Two battery packs slide side by side into a drone's box from the back. They need something on the floor to steer them and end their travel; straps hold them down afterwards. It must not scratch them.

From the point of the floor below the drone's centre, x forward:
- Packs: 186 long, 120 wide, edges rounded 5 mm, centred at x = 0, y = ±72, on pads 5 mm thick.
- Flat floor: x = -110 to 105.5, y = ±142.
- Rivet tails at y = ±35 and ±105, about 10 mm up, reach back to x = 102.5.
- Straps, 25 x 1.5, rise at the packs' front faces at y = ±112.
- M8 nuts, 15 across corners, at x = -82 and -20, y = 0; a grommet 12 across at x = 90, y = 0.

150 a year, -30 to 70 °C.

A soft, flat piece does both jobs, so the guide is one sheet of firm foam, die-cut and stuck to the floor. No mould is needed for 150 a year.

It is 12 mm thick. The packs start 5 mm up and are rounded for another 5, so 2 mm of straight flank still meets the foam.

Two bays, each 121 mm wide, leave 0.5 mm a side. Over the first 8 mm they open by 4 mm a side to catch a pack that comes in askew. The bays end at x = 93.5, so a pack stops well before the rivet tails, and half-round cuts in the front edge clear the tails themselves. Notches 3 mm deep let the straps rise between pack and foam.

The rib between the bays is 23 mm wide. That leaves 3.5 mm of foam beside the 16 mm holes for the nuts; a 14 mm hole clears the grommet.

CAD program (CadQuery, mm):

```python
"""Pack guide. Firm foam on the box's floor: two bays that set the packs apart and stop them short of the rivets."""

import cadquery as cq

CAMERA_LEAD = (90, 0)
CAMERA_GROMMET = (8, 5, 12, 1.8)
BOX_X = 110
BOX_Y = 145
BOX_T = 1.5
BOX_BEND = 1.5
FLOOR_RIVETS = [(y, 11) for y in (-105, -35, 35, 105)]
PACK_L = 186
PACK_W = 120
PACK_Y = 72
GUIDE_T, GUIDE_PLAY, GUIDE_LEAD_IN = 12, 0.5, 4
STRAP_Y = 112
STRAP_W = 25
RADIO_ANTENNAS = [(-82, 0), (-20, 0)]


def both_sides(half):
    """A closed outline from its half above the x axis."""
    points = half + [(x, -y) for x, y in reversed(half) if y]
    return points + points[:1]


def plate(outline, thickness, holes):
    """A flat piece with through holes, given as (diameter, places)."""
    part = cq.Workplane("XY").placeSketch(outline).extrude(thickness)
    for d, places in holes:
        part = part.cut(cq.Workplane("XY").pushPoints(places).circle(d / 2).extrude(thickness))
    return part


STRAP_SLOT = (3, STRAP_W + 2)
TRAY_FRONT = BOX_X - BOX_T  # outer face of the flange and angles that carry the front plate
TRAY_END = TRAY_FRONT - BOX_T - BOX_BEND

back, front, half, stop = 10 - BOX_X, TRAY_END - 0.5, PACK_W / 2 + GUIDE_PLAY, PACK_L / 2 + GUIDE_PLAY
outline = (
    cq.Sketch()
    .push([((back + front) / 2, 0)])
    .rect(front - back, 2 * (BOX_Y - BOX_T - BOX_BEND))
    .reset()
    .push([(0, PACK_Y), (0, -PACK_Y)])
    .polygon(both_sides([(back, half + GUIDE_LEAD_IN), (back + 2 * GUIDE_LEAD_IN, half), (stop, half)]), mode="s")
    .reset()
    .push([(stop, STRAP_Y), (stop, -STRAP_Y)])
    .rect(2 * STRAP_SLOT[0], STRAP_SLOT[1], mode="s")
    .reset()
    .push([(front, y) for y, _ in FLOOR_RIVETS])
    .circle(4, mode="s")
    .reset()
)

result = plate(outline, GUIDE_T, [(16, RADIO_ANTENNAS), (CAMERA_GROMMET[2] + 2, [CAMERA_LEAD])])
```
